Wire is wound straight onto the teeth of a small 200 V stator. One of these parts at each end of the iron keeps wire and iron apart. Heights are in mm from the iron's end face.

- Iron: 66 outside, 40 bore, twelve teeth 5.5 wide; slots from radius 21.3 to 29.6, mouths 2.4. Four 2 mm holes at radius 30.6, behind the teeth at 45, 135, 225 and 315°.
- Slot liners, 0.25 thick, stand out 2.5 and must pass through.
- Coils: 160 turns of 0.28 wire a tooth, 7.4 high at their outer end.
- A 39 mm rotor with strong magnets is led in through the bore.
- At one end, 24 barbed pins of 1 mm take the coil ends, at radius 30, 2.25 either side of each tooth's middle. A circuit board rests at 9.5, with 2 mm notches at radius 30.75, at 0, 90, 150, 210 and 270°.
- Up to 120 °C, flame-retardant. 10,000 a year.

One shape serves both ends, so one mould makes all 10,000 a year. PBT-GF30 V0 stands the soldering nearby and does not feed a flame.

The plate is 2.5 mm thick, as high as the liners stand out, and has the slots' outline. On each tooth a rounded crown rises another 0.8 mm for the wire to turn over. The tooth measures 6 mm across its liners, so a crown only as wide as the iron, 5.5 mm, would leave the wire bearing on the liners' edges. Above the plate the crown is therefore 6.2 mm wide, with its edges rounded to 0.5, and covers them. The crowns are cored from below to even out the walls.

Horns at the bore, 7 mm high, and a wall at radius 29.9 to 31.2, 7.5 mm high, stand on either side of the coil. The coil's outer end is 7.4 mm high; if wall and posts were only 6.5 mm high, its top 0.9 mm, about three layers, could slip outward over them. The posts are as high as the wall, which leaves 2 mm under the board for the wire wrapped on the pins. The horns are bevelled at their tips to lead the rotor in.

Behind each tooth a post holds two pins in 1 mm holes, 4 mm deep, in which their barbs grip. Five rests carry the board at 9.5, with 1.8 mm pegs for its notches. Four pegs below enter the iron. All of it draws in line, parted on the face toward the iron.

The part in FreeCAD (millimetres):

```python
"""Insulator."""

import math
import FreeCAD as App
import Part
from FreeCAD import Vector

STATOR_BORE = 40
SLOTS, TOOTH_W, SLOT_R, SLOT_MOUTH = 12, 5.5, (21.3, 29.6), 2.4
SLOT_ANGLES = [k * 360 / SLOTS for k in range(SLOTS)]
TOOTH_ANGLES = [(k + 0.5) * 360 / SLOTS for k in range(SLOTS)]
PEG_R = 30.6
PEG_D = 1.8
PEG_L = 2.5
CUFF = 2.5
CROWN, CROWN_W, CROWN_EDGE, CROWN_POCKET = 0.8, 6.2, 0.5, (5.5, 3, 2)  # the wire turns over a rounded crown on each tooth, which covers the liners' edges
INSULATOR_H, INSULATOR_D = 9.5, 64
INSULATOR_WALL, WALL_H = (29.9, 31.2), 7.5  # just higher than the coil's outer end
HORN_R, HORN_H, HORN_LEAD = (20.05, 21.5), 7, 0.7  # the horns lead the rotor into the bore
COIL_R = (22, 28.2)
LEAD_R = 29.9
LEAD_PITCH = 4.5
LEAD_PIN_IN = 4
LEAD_PIN_HOLE = 1
PIN_POST = (2.9, 7.4)
REST_ANGLES = (0, 90, 150, 210, 270)
REST_R = 30.75
REST_SIZE = (2.1, 4.4)
REST_PEG_D = 1.8
REST_PEG_L = 3.5


def tan(angle):
    return math.tan(math.radians(angle))


def polar(radius, angle):
    return radius * math.cos(math.radians(angle)), radius * math.sin(math.radians(angle))


def around(shape, angles):
    """Copies of a shape, turned about z."""
    return [shape.rotated(Vector(0, 0, 0), Vector(0, 0, 1), angle) for angle in angles]


def half_section(*points):
    """A face of (radius, z) points, to revolve about z."""
    corners = [Vector(r, 0, z) for r, z in points]
    return Part.Face(Part.makePolygon(corners + corners[:1]))


def tapered_block(z, place, size, height, draft=1.0):
    """A drafted rib or post that stands on the level z."""
    def rectangle(level, inset):
        (x, y), dx, dy = place, size[0] / 2 - inset, size[1] / 2 - inset
        return Part.makePolygon([Vector(x + i * dx, y + j * dy, level)
                                 for i, j in ((-1, -1), (1, -1), (1, 1), (-1, 1), (-1, -1))])

    return Part.makeLoft([rectangle(z, 0), rectangle(z + height, height * tan(draft))], True, True)


def slot_room():
    """The winding room of the slot that lies on +x."""
    pitch, side = 180 / SLOTS, TOOTH_W / 2
    r_in, r_out = SLOT_R
    a_in, a_out = [pitch - math.degrees(math.asin(side / r)) for r in SLOT_R]
    p1, p2 = Vector(*polar(r_in, -a_in), 0), Vector(*polar(r_out, -a_out), 0)
    p3, p4 = Vector(*polar(r_out, a_out), 0), Vector(*polar(r_in, a_in), 0)
    wire = Part.Wire([
        Part.LineSegment(p1, p2).toShape(),
        Part.Arc(p2, Vector(r_out, 0, 0), p3).toShape(),
        Part.LineSegment(p3, p4).toShape(),
        Part.Arc(p4, Vector(r_in, 0, 0), p1).toShape(),
    ])
    room = Part.Face(wire).extrude(Vector(0, 0, CUFF))
    return room.makeFillet(0.6, [e for e in room.Edges if e.BoundBox.ZLength > CUFF / 2])


def lead_spots():
    """The pins for the start and finish of each coil."""
    reach, spread = math.hypot(LEAD_R, LEAD_PITCH / 2), math.degrees(math.atan2(LEAD_PITCH / 2, LEAD_R))
    return [(polar(reach, angle - spread), polar(reach, angle + spread)) for angle in TOOTH_ANGLES]


LEAD_SPOTS = [spot for pair in lead_spots() for spot in pair]

(inner, outer), (bore, horn), rim = INSULATOR_WALL, HORN_R, INSULATOR_D / 2

# the liners end below the crown
crown = Part.makeBox(LEAD_R - horn - 0.4, CROWN_W, CROWN, Vector(horn - 0.5, -CROWN_W / 2, CUFF))
crown = crown.makeFillet(CROWN_EDGE, [e for e in crown.Edges
                                      if e.CenterOfMass.z > CUFF + CROWN - 0.01
                                      and abs(e.CenterOfMass.y) > CROWN_W / 2 - 0.01])

# plate, with the horns and the wall that keep the end turns in place
insulator = half_section((bore, 0), (rim, 0), (rim - 0.05, CUFF), (outer, CUFF), (outer - 0.1, WALL_H), (inner + 0.1, WALL_H), (inner, CUFF), (horn, CUFF),
                         (horn - 0.05, HORN_H), (bore + HORN_LEAD, HORN_H), (bore + 0.05, HORN_H - 3 * HORN_LEAD), (bore, CUFF))
insulator = insulator.revolve(Vector(0, 0, 0), Vector(0, 0, 1), 360)
mouth = Part.makeBox(4, SLOT_MOUTH, CUFF, Vector(STATOR_BORE / 2 - 2, -SLOT_MOUTH / 2, 0))
slot = slot_room().fuse(mouth)
insulator = insulator.cut(around(slot, SLOT_ANGLES))
horn_gap = tapered_block(CUFF, (STATOR_BORE / 2, 0), (4, SLOT_MOUTH), HORN_H, -1)
insulator = insulator.cut(around(horn_gap, SLOT_ANGLES)).removeSplitter()

# on each tooth a crown, cored from below, and a post for two pins
post = tapered_block(CUFF, (LEAD_R, 0), PIN_POST, WALL_H - CUFF)
pocket = tapered_block(0, (sum(COIL_R) / 2, 0), CROWN_POCKET[:2], CROWN_POCKET[2])
insulator = insulator.multiFuse(around(crown, TOOTH_ANGLES) + around(post, TOOTH_ANGLES)).removeSplitter()
pin_holes = [Part.makeCylinder(LEAD_PIN_HOLE / 2, LEAD_PIN_IN, Vector(x, y, WALL_H - LEAD_PIN_IN)) for x, y in LEAD_SPOTS]
insulator = insulator.cut(around(pocket, TOOTH_ANGLES) + pin_holes)

# rests and pegs for the connection board
rest = tapered_block(CUFF, (REST_R, 0), REST_SIZE, INSULATOR_H - CUFF, 0.6)
rest_peg = Part.makeCone(REST_PEG_D / 2, REST_PEG_D / 2 - 0.2, REST_PEG_L, Vector(REST_R, 0, INSULATOR_H))
peg = Part.makeCone(PEG_D / 2, PEG_D / 2 - PEG_L * tan(2), PEG_L, Vector(PEG_R, 0, 0), Vector(0, 0, -1))
insulator = insulator.multiFuse(around(rest, REST_ANGLES) + around(rest_peg, REST_ANGLES) + around(peg, (45, 135, 225, 315)))

result = insulator.removeSplitter()
Part.show(result)
```
